At the top of each side frame of a camera crane, a block joins a sloping frame tube to the boom's axle. The rig needs two. The datum is the axle's axis where it leaves the outer face of a flat gusset, against which the block lies. The axle is 20 mm in diameter and ends 24.7 mm outboard of that face. An M8 screw with a 24 mm washer then clamps the block, the gusset and the bearings together. The tube measures 40 mm outside and 34 mm inside. Its centreline crosses the axle's line at a right angle, 27.5 mm outboard of the gusset, and the tube stops 32 mm short of the axle. An 8 mm hole for a spring pin crosses the tube 28 mm from that end, parallel to the gusset. Each block carries up to 1 kN from the boom, in any direction across the axle.

The washer has to press on the block and not on the axle, so the floor under it must lie 25 mm from the gusset, 0.3 mm beyond the axle's end. The tube needs more depth than that, so the block is 45 mm thick with a 28 mm recess, 20 mm deep. Washer and screw head sink into it.

The axle's bore is reamed to 20 mm over the remaining 25 mm. At 1 kN the pressure is 1,000/(20 × 25) = 2 MPa. Both ends have a 0.6 mm lead-in, so the axle can be pushed through from one side.

For the tube I mill a 33.8 mm spigot, 40 mm long, with an 8 mm cross hole for a spring pin. At its root 1,000 N × 32 mm bends it with 32 N m, about 8 MPa. Aluminium bar is therefore ample. Body and spigot come from one piece, which keeps a weld away from the bore.

The model, in build123d:

```python
"""Upper pivot block."""

from build123d import *

TUBE_D, TUBE_WALL = 40, 3  # the frame tube
SPIGOT = 40
CLAMP_L = 70
CLAMP_H = 27.5
BLOCK_BACK, BLOCK_FRONT, BLOCK_T, BLOCK_RECESS, RECESS_D = 25, 32, 45, 20, 28
BLOCK_PIN = 28
LEAD_IN = 0.6
AXLE_D = 20
SPIGOT_PLAY = 0.2
UP = (0, 0, 1)
DOWN = (0, 0, -1)
EAST = (1, 0, 0)
NORTH = (0, 1, 0)
ON, UNDER, FROM_CORNER = (Align.CENTER, Align.CENTER, Align.MIN), (Align.CENTER, Align.CENTER, Align.MAX), (Align.MIN, Align.MIN, Align.MIN)


def at(origin, z=UP, x=None):
    """A place, with the directions of its z and x."""
    if x is None:
        x = NORTH if abs(Vector(z).normalized().X) > 0.9 else Vector(EAST) - Vector(z).normalized() * Vector(z).normalized().X
    return Plane(origin, x_dir=x, z_dir=z).location


def drilled(d, depth, *places):
    """Holes that run against each place's z."""
    with Locations(*places):
        Cylinder(d / 2, depth, align=UNDER, mode=Mode.SUBTRACT)


def seat(d, depth, *places, edge=0.4):
    """Bores with a lead-in."""
    drilled(d, depth, *places)
    with Locations(*places):
        Cone(d / 2, d / 2 + edge, edge, align=UNDER, mode=Mode.SUBTRACT)


def eased(d, length, *places):
    """Through bores with a lead-in at each end."""
    seat(d, length, *places, edge=LEAD_IN)
    seat(d, length, *[place * at((0, 0, -length), DOWN) for place in places], edge=LEAD_IN)


recess = BLOCK_RECESS

with BuildPart() as block:
    with Locations((-BLOCK_BACK, -CLAMP_L / 2, 0)):
        Box(BLOCK_BACK + BLOCK_FRONT, CLAMP_L, BLOCK_T, align=FROM_CORNER)
    with Locations(at((BLOCK_FRONT, 0, CLAMP_H), EAST)):  # the spigot
        Cylinder((TUBE_D - 2 * TUBE_WALL - SPIGOT_PLAY) / 2, SPIGOT, align=ON)
    chamfer(block.edges().sort_by(Axis.X)[-1], 1)
    drilled(8, TUBE_D, at((BLOCK_FRONT + BLOCK_PIN, TUBE_D / 2, CLAMP_H), NORTH))
    eased(AXLE_D, BLOCK_T - recess, at((0, 0, BLOCK_T - recess)))
    if recess:
        drilled(RECESS_D, recess, at((0, 0, BLOCK_T)))

result = block.part
```
